A robot's welding torch, 1.1 kg with a hose that tugs at up to 100 N, has to be held off to one side of the tool axis. The mounting face is the end of a collision sensor, 52 mm across, with two M8 threads 18 mm above and below its centre. From that centre, the front of the grip on the torch's 32 mm clamping barrel lies 155 mm ahead and 122 mm up, pointing forward and 22° down toward the tool axis. The barrel can be gripped over 26 mm; behind it the torch body is 44 mm thick, and ahead of it a 38 mm hand nut holds the torch's bent neck. Torches are exchanged often and must come back to the same place, amid heat and spatter. Build rate is 1,500 a year.

Foot, arm and torch axis all lie in one plane, so the whole bracket can be cut from 44 mm plate of 6061-T6 as a single outline. A bent or welded one would have to be set true afterwards.

The foot is 18 mm thick, with counterbored holes for the two M8 screws, open to a straight key from the front. From its top the arm runs forward beside the torch, 23 mm thick and 9 mm clear of the torch's body. Hose pull gives less than 10 MPa, so the section serves stiffness: the wire tip must not wander.

The clamp is a 32 mm bore, 26 mm long, with a 2 mm slit on the side away from the arm. One M6 across the slit closes it, passing freely through the first half and threading into the other. With the neck and its nut off, loosening that screw frees the torch to the rear while the bracket keeps its place. The bore's 0.8 mm lead-in is at the rear, where the torch enters; at the front it would guide nothing, and every exchange would start the barrel on a sharp edge. The torch's shoulder sets its depth, but nothing keys its turn, which has to be set with a gauge.

CAD program (FreeCAD, mm):

```python
"""Torch bracket."""

import math
import FreeCAD as App
import Part
from FreeCAD import Vector

CLEAR = {3: 3.4, 4: 4.5, 5: 5.5, 6: 6.6, 8: 9, 10: 11, 12: 13.5, 16: 17.5, 24: 26}  # ISO 273
LEAD_IN = 0.8

BRACKET_W = 44
BAR_THICK = 18
TORCH_TILT = 22
TORCH_D = 32
CLAMP_HEIGHT = 26
CLAMP_SLIT = 2
TORCH_AT = App.Placement(Vector(155, 0, 122), App.Rotation(Vector(0, 1, 0), 90 + TORCH_TILT))  # on the bracket
BRACKET_OUTLINE = [(Vector(x, 0, z), r) for x, z, r in ((0, 88, 4), (0, -42, 3), (BAR_THICK, -42, 3), (BAR_THICK, 88, 9))]
BRACKET_OUTLINE += [(TORCH_AT.multVec(Vector(x, 0, z)), r) for x, z, r in (
    (54, -92, 20), (54, 0, 8), (-34, 0, 3), (-34, -CLAMP_HEIGHT, 3), (31, -CLAMP_HEIGHT, 9), (31, -134, 4))]


def outline(points):
    """A face through (point, corner radius)."""
    arcs = []
    for i, (p, r) in enumerate(points):
        a = (points[i - 1][0] - p).normalize()
        b = (points[(i + 1) % len(points)][0] - p).normalize()
        half = a.getAngle(b) / 2
        reach = r / math.tan(half)
        middle = p + (a + b).normalize() * (r / math.sin(half) - r)
        arcs.append((p + a * reach, middle, p + b * reach))
    edges = []
    for i, (start, middle, end) in enumerate(arcs):
        edges.append(Part.Arc(start, middle, end).toShape())
        edges.append(Part.LineSegment(end, arcs[(i + 1) % len(arcs)][0]).toShape())
    return Part.Face(Part.Wire(edges))


def drill(at, direction, steps):
    """Cylinders from the face at `at` inward; steps: diameter and depth."""
    return [Part.makeCylinder(d / 2, depth, at, direction) for d, depth in steps]


bracket = outline(BRACKET_OUTLINE)
bracket.translate(Vector(0, -BRACKET_W / 2, 0))
bracket = bracket.extrude(Vector(0, BRACKET_W, 0))

# from the rear, where the torch enters
torch_seat = Part.Face(Part.makePolygon([
    Vector(0, 0, -CLAMP_HEIGHT),
    Vector(TORCH_D / 2 + LEAD_IN, 0, -CLAMP_HEIGHT),
    Vector(TORCH_D / 2, 0, -CLAMP_HEIGHT + LEAD_IN),
    Vector(TORCH_D / 2, 0, 0),
    Vector(0, 0, 0),
    Vector(0, 0, -CLAMP_HEIGHT),
])).revolve(Vector(0, 0, 0), Vector(0, 0, 1), 360)
slit = Part.makeBox(40, CLAMP_SLIT, CLAMP_HEIGHT + 2, Vector(-40, -CLAMP_SLIT / 2, -CLAMP_HEIGHT - 1))

clamp_at = Vector(-25, -BRACKET_W / 2, -CLAMP_HEIGHT / 2)
clamp_hole = drill(clamp_at, Vector(0, 1, 0), [(11, 7), (CLEAR[6], BRACKET_W / 2)])
clamp_tap = drill(clamp_at, Vector(0, 1, 0), [(6, BRACKET_W + 2)])

for cutter in [torch_seat, slit] + clamp_hole + clamp_tap:
    bracket = bracket.cut(cutter.transformed(TORCH_AT.toMatrix()))

for z in (18, -18):
    for cutter in drill(Vector(BAR_THICK, 0, z), Vector(-1, 0, 0), [(15, 9), (CLEAR[8], BAR_THICK)]):
        bracket = bracket.cut(cutter)

result = bracket
Part.show(result)
```
